A white panel that fills the dip in the rear skirt of a robot's base, round a sunk service hatch. It moves with the skirt, which is a bumper; the hatch stands still. Datum: robot's axis at the floor; y rearward.

- Skirt: bonded outside the panel. Its inner radius is 283.2 at 190 high, 280.2 at 245, 270.2 at 300 and 249.2 at 360. Its upper edge dips to 220 at the rear, and crosses 387 at y 130.
- Torso above: starts at 389, with a narrow, even gap.
- Hatch: 189 wide and 71 high, centred 331 up; the panel passes over it from behind.
- Bumper travel: 5 to each side, 10 forward.
- 100 a year.

The panel continues the body's curve under the skirt, so its outer face takes that curve, with 0.2 mm for the glue. It is a shallow, open shape, vacuum-formed in 3 mm ABS, routed and painted.

It must reach under the skirt far enough to be bonded and to hide its edge. Its lower edge at 204 mm gives 16 mm of overlap at the dip. Its ends at y 100 lie 30 mm beyond the place where the skirt's edge crosses the panel's top. The top edge, at 387.2 mm, leaves a gap of 1.6 mm to the torso.

The opening is 201 by 75 mm with 8 mm corners. That leaves 6 mm on each side of the hatch, one more than the bumper's travel, so a straight push from the side does not reach the hatch. Above and below, 2 mm is enough, as the bumper is not meant to move that way.

The model, in build123d:

```python
"""Rear apron. Origin on the robot's axis at the floor. It is drawn facing -y; turn it 180 degrees about z to bring it to the rear."""

from functools import cache
from build123d import *

FAR = 800  # length of a cut that goes through everything
WALL = 3
BODY = [(272, 90), (279, 135), (283, 190), (280, 245), (270, 300), (249, 360), (216, 420), (184, 480), (160, 540), (150, 620)]  # radius, height
SEAM_Z, SEAM_GAP = 388, 1.6
APRON_Z, APRON_Y = 204, 100  # where the apron ends under the skirt
BUMPER_TRAVEL = (5, 10)  # skirts, aprons and rim ride on rubber as one bumper, which gives way this far to each side, and forward or back
HATCH_Z, HATCH_T = 331, 2.5
HATCH_TUB = (184, 66)
HATCH_PLAY = (BUMPER_TRAVEL[0] + 1, 2)
HATCH_CORNER = 8
HATCH_OPENING = tuple(v + 2 * (HATCH_T + play) for v, play in zip(HATCH_TUB, HATCH_PLAY))


def body_line():
    return Edge.make_spline([Vector(p) for p in BODY], tangents=[Vector(0.18, 1).normalized(), Vector(0, 1)])


@cache
def belly(inset=0.0):
    """The vase below the waist, inset from the white surface."""
    line = body_line()
    points = [line @ (k / 30) + (line % (k / 30)).rotate(Axis.Z, 90) * inset for k in range(31)]
    with BuildPart() as form:
        with BuildSketch(Plane.XZ):
            with BuildLine():
                Spline(*points)
                Polyline(points[-1], (0, points[-1].Y), (0, points[0].Y), points[0])
            make_face()
        revolve(axis=Axis.Z)
    return form.part


def slab(y, z, width=FAR):
    """The room between two values of y and two of z."""
    return Solid.make_box(width, y[1] - y[0], z[1] - z[0], Plane((-width / 2, y[0], z[0])))


opening = HATCH_OPENING
height = HATCH_Z
corner = HATCH_CORNER

with BuildPart() as panel:
    add(belly())
    add(slab((-FAR, -APRON_Y), (APRON_Z, SEAM_Z - SEAM_GAP / 2)), mode=Mode.INTERSECT)
    add(belly(WALL), mode=Mode.SUBTRACT)
    with BuildSketch(Plane.XZ):
        with Locations((0, height)):
            RectangleRounded(*opening, corner)
    extrude(amount=FAR, mode=Mode.SUBTRACT)

result = panel.part
```
